- Heated bay for a loose 95 x 150 x 50 mm aluminium block of 1.3 kg. Datum: bay centre, z = 0 at the face that meets the heater, mm.
- Heater: plate 90 x 144, pressed up with 360 N, 9 mm hole at its centre. A sensor lug with an M3 screw sits in that hole's line, at z -4.3.
- Supports and clamp: six M3 screws from below at x ±50.8, y -56, 0 and 56, reaching 4.9 in.
- Cut-out: two M3 screws at (-29, 96.5) and (-5, 96.5). Earth lug: M3 at (-39, 96.5). Both are fitted from above.
- Seal and frame above: mouth 97.8 x 152.8, R3, edge 2.4 wide, at z 52.7.
- Spills must not reach the heater.
- 130 °C; 5,000 a year.

A thin-walled box that conducts heat, needed by the thousand, suits die casting in A380. From solid, over four fifths would be cut away. The faces that carry heat are cast with stock and milled, since even 0.1 mm of air would cost tens of degrees.

The inside has 1° of draft, which takes the block's play from 1.4 mm at the mouth to 0.5 mm at the floor and so centres it. The block stands on a pad 90 x 145 mm, raised 0.5 mm above a gutter; the floor is 3.5 mm thick there.

The clamp screws enter small bosses in the side walls, where blind threads 5.7 mm deep have metal round them. The sensor's boss, 8 mm across, passes through the heater's hole and is tapped blind too, so the bay has no hole. Cut-out and earth lug sit on a 4.5 mm shelf behind the bay; its through holes are outside the wet area. Unlike the block, it isn't anodised, which keeps the earth contact conductive.

CAD program (CadQuery, mm):

```python
"""Tray. With stock: the casting, before its floor is milled on both sides and its holes are drilled."""

import cadquery as cq

HEIGHT = 85
WALL = 2.5
BLOCK_W = 95
BLOCK_L = 150
BLOCK_Z = 27
MOUTH_PLAY, MOUTH_R, LEDGE_Z = 1.4, 3, HEIGHT - WALL
MOUTH_W, MOUTH_L = BLOCK_W + 2 * MOUTH_PLAY, BLOCK_L + 2 * MOUTH_PLAY
RIM_T = 1.9
SEALANT_T = 0.8
FLANGE_Z = LEDGE_Z - SEALANT_T - RIM_T
GASKET_T = 0.8
LIP_H = 4.1
LIP_BEND = 1.3
TRAY_FLOOR, TRAY_EDGE, TRAY_DRAFT, GUTTER, PAD = 3.5, 2.4, (1, 0.7), 0.5, (90, 145, 10)
TRAY_Z, TRAY_TOP = BLOCK_Z - TRAY_FLOOR, FLANGE_Z + LIP_BEND - LIP_H - GASKET_T
TRAY_H = TRAY_TOP - TRAY_Z
HEATER_T = 1.5
SPONGE_T = 4
SPONGE_SQUEEZE = 1.2
STANDOFF_H = HEATER_T + SPONGE_T - SPONGE_SQUEEZE
CLAMP_X = 50.8
CLAMP_ROW = (-56, 0, 56)
CLAMP_SCREWS = [(x, y) for x in (-CLAMP_X, CLAMP_X) for y in CLAMP_ROW]
SENSOR_BOSS = 8
CLAMP_TAP, SENSOR_TAP, TAP_DRILL, TAP_RUN = 5.7, 5.2, 2.5, 0.8  # blind M3 holes
SEAT_X, SEAT_W, SEAT_END, SEAT_T = -22, 44, 107.5, 4.5  # seat of the cut-out and the earth lug
CUTOUT_AT, CUTOUT_PITCH, EARTH_AT = (-17, 96.5), 24, (-39, 96.5)
CUTOUT_SCREWS = [(CUTOUT_AT[0] + s * CUTOUT_PITCH / 2, CUTOUT_AT[1]) for s in (-1, 1)]
SEAT_TAPS = [*CUTOUT_SCREWS, EARTH_AT]


def rounded(width, length, radius):
    """A rectangle with rounded corners."""
    return cq.Sketch().rect(width, length).vertices().fillet(radius)


def bay_outline(grow):
    """The bay's mouth, grown all round."""
    return rounded(MOUTH_W + 2 * grow, MOUTH_L + 2 * grow, MOUTH_R + grow)


stock = 0

gutter = TRAY_FLOOR - GUTTER
hollow = (
    cq.Workplane("XY", origin=(0, 0, TRAY_H))
    .placeSketch(bay_outline(0))
    .extrude(gutter - TRAY_H, taper=TRAY_DRAFT[0])
    .faces("<Z")
    .edges()
    .fillet(0.8)
)

seat = (
    cq.Workplane("XY", origin=(SEAT_X, SEAT_END - 20, SEAT_T))
    .placeSketch(rounded(SEAT_W, 40, 8))
    .extrude(-SEAT_T - stock, taper=-2)
)
wall_y = MOUTH_L / 2 + TRAY_EDGE
tray = (
    cq.Workplane("XY", origin=(0, 0, TRAY_H))
    .placeSketch(bay_outline(TRAY_EDGE))
    .extrude(-TRAY_H - stock, taper=-TRAY_DRAFT[1])
    .union(seat)
    # the corner between the seat and the wall
    .edges(
        cq.selectors.BoxSelector(
            (SEAT_X - SEAT_W / 2 - 1, wall_y, 1),
            (SEAT_X + SEAT_W / 2 + 1, wall_y + 1, SEAT_T + 1),
        )
    )
    .fillet(0.5)
)

# bosses in the walls, for the clamp screws
bosses = (
    cq.Workplane("XY", origin=(0, 0, CLAMP_TAP + 3))
    .pushPoints(CLAMP_SCREWS)
    .circle(2.8)
    .extrude(-CLAMP_TAP - 3 - stock, taper=-2)
)
tray = tray.union(bosses).cut(hollow)

# the block stands on this pad
pad = cq.Workplane("XY", origin=(0, 0, gutter)).placeSketch(rounded(*PAD)).extrude(GUTTER + stock)
standoff = (
    cq.Workplane("XY", origin=(0, 0, -STANDOFF_H - stock))
    .circle(SENSOR_BOSS / 2 + stock)
    .extrude(STANDOFF_H, taper=-2 if stock else 0)
)
tray = tray.union(pad).union(standoff)

if not stock:
    tray = tray.cut(cq.Workplane("XY").pushPoints(SEAT_TAPS).circle(1.5).extrude(SEAT_T))
    for places, z, deep in ((CLAMP_SCREWS, 0, CLAMP_TAP), ([(0, 0)], -STANDOFF_H, SENSOR_TAP)):
        holes = cq.Workplane("XY", origin=(0, 0, z)).pushPoints(places)
        tray = tray.cut(holes.circle(1.5).extrude(deep))
        holes = cq.Workplane("XY", origin=(0, 0, z)).pushPoints(places)
        tray = tray.cut(holes.circle(TAP_DRILL / 2).extrude(deep + TAP_RUN))

result = tray
```
